Background: the barrel of an air hammer, in which a ringless piston valves its own 6 bar air. Sizes in mm from the front face.
- Piston: 19.97 rear, 16.97 front, 45 long, shoulder 37 behind its nose. It strikes with its nose at 14, runs 27 back, and may overrun 3 before the shoulder stops it.
- Its 5 cross hole, 15 behind the nose, must leave the front exhaust room after 7.5 of back stroke and meet the supply after 16.5.
- Guide bush: 22.035 × 12.5, pressed in flush.
- End cap: 19.7 × 1.5 spigot, 23 flange on the rear face.
- Needle tube: M30 × 1, 33 outside, mouth at 16; 28.5 × 1.5 O-ring squeezed to 1.2 behind it.
- Rear head: 33 skirt, 30 bore, mouth seats at 43; M28 × 1 from 74.5 to 87.5; 26.5 × 2 O-ring; 60 Nm. Air arrives behind this thread.
- A grip hides everything from 29 to 43. Spanner: 30, 12.3 thick.
- 6,000 a year.

The piston has no rings, so the bore must be hard, round and close. I turn 16MnCr5, case-harden the piston's bores to 60 HRC and grind both in one holding.

The timing fixes the step. A 17 mm land runs from 34 to 48 mm: the cross hole's front edge reaches 34 after 7.5 mm, and its rear edge reaches 48 after 16.5 mm. The bore is 20 mm on both sides of the land. With 1.5 mm for the cap's spigot the piece is 87.5 mm long.

Air passes two flats, 24 mm apart, on the rear thread, then runs along a 26 mm waist to four 3 mm ports, 28 mm² together. They open into a groove 22 mm across and 4 mm wide at the step. At 60 Nm the 2 mm wall there bears 10.7 kN / 127 mm² = 84 MPa.

The spanner flats are 13.5 mm long and lie where the grip covers them. A relief behind the front thread holds the tube's O-ring.

CAD program (OpenSCAD, mm):

```openscad
// Cylinder.

$fn = 96;

PITCH = 1;  // of all metric threads; on these hollow pieces a few turns are stronger than the wall
RELIEF_W = 2.5;  // thread reliefs
RELIEF_OUT = 1.4;
THREAD_LEAD = 0.7;  // chamfers
EDGE = 0.4;
NEEDLE_L = 178;
TUBE_X = 101;
TUBE_L = 100;
TUBE_D = 33;
FRONT_THREAD = 30;  // M30 x 1
JOINT_GAP = 1.2;
ANVIL_H = 6;
BOSS_H = 1;
SHANK_L = 14;
GUIDE_D = 22;
GUIDE_L = 12.5;
BORE = 20;
SMALL_BORE = 17;
PISTON_L = 45;
PISTON_HEAD_L = 8;
CROSS_D = 5;
STROKE = 27;  // back from the anvil
OVERRUN = 3;  // and on past it
EXHAUST_SHUTS = 7.5;  // mm into the back stroke: about 4,000 blows of 1.2 J a minute
SUPPLY_OPENS = 16.5;
CYL_D = TUBE_D;
BAND_TO = 43;
WRENCH_AF = 30;  // flats under the grip, for a 30 mm open spanner 12.3 thick
WRENCH_L = 13.5;
PILOT_L = 5.2;
PILOT_PLAY = 0.1;
SEAL_AT = 1.5;
SEAL_GROOVE_D = 26.8;
SEAL_GROOVE_W = 2.5;
WAIST_D = 26;  // the air runs forward between waist and skirt
PORTS = 4;
PORT_D = 3;
SUPPLY_D = 22;
SUPPLY_W = 4;
REAR_THREAD = 28;  // M28 x 1 with two flats for the air, tightened dry to 60 Nm
REAR_THREAD_L = 12;
AIR_AF = 24;
AIR_FLAT_L = 15;
SPIGOT_L = 1.5;
SKIRT_BORE = 30;
CYL_X = NEEDLE_L + ANVIL_H + BOSS_H;
PISTON_X = CYL_X + SHANK_L;
LID_X = PISTON_X + PISTON_L + STROKE;
TUBE_SEAT = CYL_X - TUBE_X;
SHOULDER = PISTON_L - PISTON_HEAD_L;
CYL_L = LID_X + SPIGOT_L - CYL_X;
BAND_FROM = TUBE_L - TUBE_SEAT + JOINT_GAP;
FRONT_THREAD_L = BAND_FROM - RELIEF_W;
STEP = SHANK_L + SHOULDER - OVERRUN;
LAND_FROM = STEP - CROSS_D - (SUPPLY_OPENS - EXHAUST_SHUTS);
PILOT_D = SKIRT_BORE - PILOT_PLAY;

pilot_to = BAND_TO + PILOT_L;
thread_from = CYL_L - REAR_THREAD_L;
seal_from = BAND_TO + SEAL_AT;
eps = 0.01;

// Corners [x, diameter] of a turned outline, as [radius, x]; one with a third size is chamfered by it.
function chamfered(corners) =
    let (n = len(corners))
    [for (k = [0 : n - 1])
        let (c = corners[k], p = [c[1] / 2, c[0]])
        each (len(c) == 2
            ? [p]
            : [for (other = [corners[(k + n - 1) % n], corners[(k + 1) % n]])
                let (way = [other[1] / 2, other[0]] - p)
                p + way / norm(way) * c[2]])];

// A piece revolved about the x axis from its half section.
module turned(corners) {
    rotate([0, 90, 0])
        rotate_extrude()
            polygon(chamfered(corners));
}

module outside() {
    turned([
        [0, 0],
        [0, FRONT_THREAD, THREAD_LEAD],
        [FRONT_THREAD_L, FRONT_THREAD],
        [FRONT_THREAD_L, FRONT_THREAD - RELIEF_OUT],
        [BAND_FROM, FRONT_THREAD - RELIEF_OUT],
        [BAND_FROM, CYL_D, EDGE],
        [BAND_TO, CYL_D],
        [BAND_TO, PILOT_D],
        [seal_from, PILOT_D],
        [seal_from, SEAL_GROOVE_D],
        [seal_from + SEAL_GROOVE_W, SEAL_GROOVE_D],
        [seal_from + SEAL_GROOVE_W, PILOT_D],
        [pilot_to, PILOT_D, EDGE],
        [pilot_to, WAIST_D],
        [thread_from - 2 * PITCH, WAIST_D],
        [thread_from, REAR_THREAD],
        [CYL_L, REAR_THREAD, THREAD_LEAD],
        [CYL_L, 0]
    ]);
}

module bore() {
    turned([
        [-eps, 0],
        [-eps, GUIDE_D],
        [GUIDE_L, GUIDE_D],
        [GUIDE_L, BORE],
        [LAND_FROM, BORE],
        [LAND_FROM, SMALL_BORE],
        [STEP, SMALL_BORE],
        [STEP, SUPPLY_D],
        [STEP + SUPPLY_W, SUPPLY_D],
        [STEP + SUPPLY_W, BORE],
        [CYL_L - EDGE, BORE],
        [CYL_L, BORE + 2 * EDGE],
        [CYL_L + eps, BORE + 2 * EDGE],
        [CYL_L + eps, 0]
    ]);
}

// Two flats that reach forward from end.
module flats(end, across, length) {
    for (side = [-1, 1])
        translate([end - length / 2 + eps / 2, side * (across + CYL_D) / 2, 0])
            cube([length + eps, CYL_D, 2 * CYL_D], center = true);
}

difference() {
    outside();
    bore();

    // spanner flats and air flats
    flats(BAND_TO, WRENCH_AF, WRENCH_L);
    flats(CYL_L, AIR_AF, AIR_FLAT_L);

    // ports, each cutter drills two
    for (k = [0 : PORTS / 2 - 1])
        rotate([k * 360 / PORTS, 0, 0])
            translate([STEP + SUPPLY_W / 2, 0, 0])
                cylinder(d = PORT_D, h = 2 * CYL_D, center = true);
}
```
